On the silver-painted front of a residual-current breaker, a user presses this button to prove that the device trips. It slides in a hole of 8.8 x 4.8 mm that runs from a shallow finger ramp in the visible face to 3.4 mm behind that face, and it must not fall out forwards. Behind the hole's middle a live leaf contact waits 5.05 mm behind the face; the button must push it 1.1 mm further, where it is trapped against a pin, and the leaf pushes back with 0.6 N at first and about 2.2 N at the end. We need 100,000 a year.

A finger touches one end and a live leaf the other, so the button is solid insulation: flame-retardant PC, injection-moulded and painted silver to match the front.

The body is 8.4 x 4.4 mm, which leaves 0.2 mm all round for sliding and paint. It tapers by 0.5 degree towards the finger. It stands 1 mm proud, so the 1.1 mm stroke ends just below the face.

A 1 mm flange behind the hole, 0.8 to 0.9 mm wider on each side, stops it from coming out. The leaf supplies the return force, so no other spring is needed.

A foot of 1.9 x 1.4 mm reaches the leaf at 5.05 mm. Two pockets from behind, 2 mm square, leave 1.4 mm under the visible face and thin the block, which limits sink marks there.

CAD program (FreeCAD, mm):

```python
"""Test button."""

from math import radians, tan
import FreeCAD as App
import Part
from FreeCAD import Vector

DRAFT = 0.5
BUTTON_W = 8.4
BUTTON_H = 4.4
COLLAR_END = 3.4
BUTTON_PROUD = 1
BOARD_Y = 7.6
LEAF_T = 0.25
LEAF_KNEE = -10.8
LEAF_RISE = 12
BUTTON_TIP = BOARD_Y - LEAF_T + LEAF_KNEE * tan(radians(LEAF_RISE))


def rectangle(x0, x1, y0, y1, z, radius=0):
    if not radius:
        return Part.makePolygon([Vector(x0, y0, z), Vector(x1, y0, z), Vector(x1, y1, z), Vector(x0, y1, z), Vector(x0, y0, z)])
    r = radius
    up = Vector(0, 0, 1)
    return Part.Wire([
        Part.makeLine(Vector(x0 + r, y0, z), Vector(x1 - r, y0, z)),
        Part.makeCircle(r, Vector(x1 - r, y0 + r, z), up, 270, 360),
        Part.makeLine(Vector(x1, y0 + r, z), Vector(x1, y1 - r, z)),
        Part.makeCircle(r, Vector(x1 - r, y1 - r, z), up, 0, 90),
        Part.makeLine(Vector(x1 - r, y1, z), Vector(x0 + r, y1, z)),
        Part.makeCircle(r, Vector(x0 + r, y1 - r, z), up, 90, 180),
        Part.makeLine(Vector(x0, y1 - r, z), Vector(x0, y0 + r, z)),
        Part.makeCircle(r, Vector(x0 + r, y0 + r, z), up, 180, 270),
    ])


def drafted(x0, x1, y0, y1, root, tip, radius=0, angle=DRAFT):
    """Extrudes a rectangle from the height root to the height tip, narrowing on the way."""
    inset = abs(tip - root) * tan(radians(angle))
    start = rectangle(x0, x1, y0, y1, root, radius)
    end = rectangle(x0 + inset, x1 - inset, y0 + inset, y1 - inset, tip, radius - inset if radius else 0)
    return Part.makeLoft([start, end], True, True)


flange = COLLAR_END + 1
button = drafted(-BUTTON_W / 2, BUTTON_W / 2, -BUTTON_H / 2, BUTTON_H / 2, -COLLAR_END, BUTTON_PROUD, 0.35)
button = button.makeFillet(0.25, [e for e in button.Edges if e.CenterOfMass.z > BUTTON_PROUD - 0.001])
collar = Part.Face(rectangle(-BUTTON_W / 2 - 0.9, BUTTON_W / 2 + 0.9, -BUTTON_H / 2 - 0.8, BUTTON_H / 2 + 0.8, -flange, 0.5))
button = button.fuse(collar.extrude(Vector(0, 0, 1))).removeSplitter()
for way in (-1, 1):
    x0, x1 = sorted((way * 1, way * 3))
    button = button.cut(drafted(x0, x1, -1, 1, -flange, BUTTON_PROUD - 1.4))
button = button.fuse(Part.makeBox(1.9, 1.4, BUTTON_TIP - flange, Vector(-0.95, -1.4, -BUTTON_TIP))).removeSplitter()

result = button
Part.show(result)
```
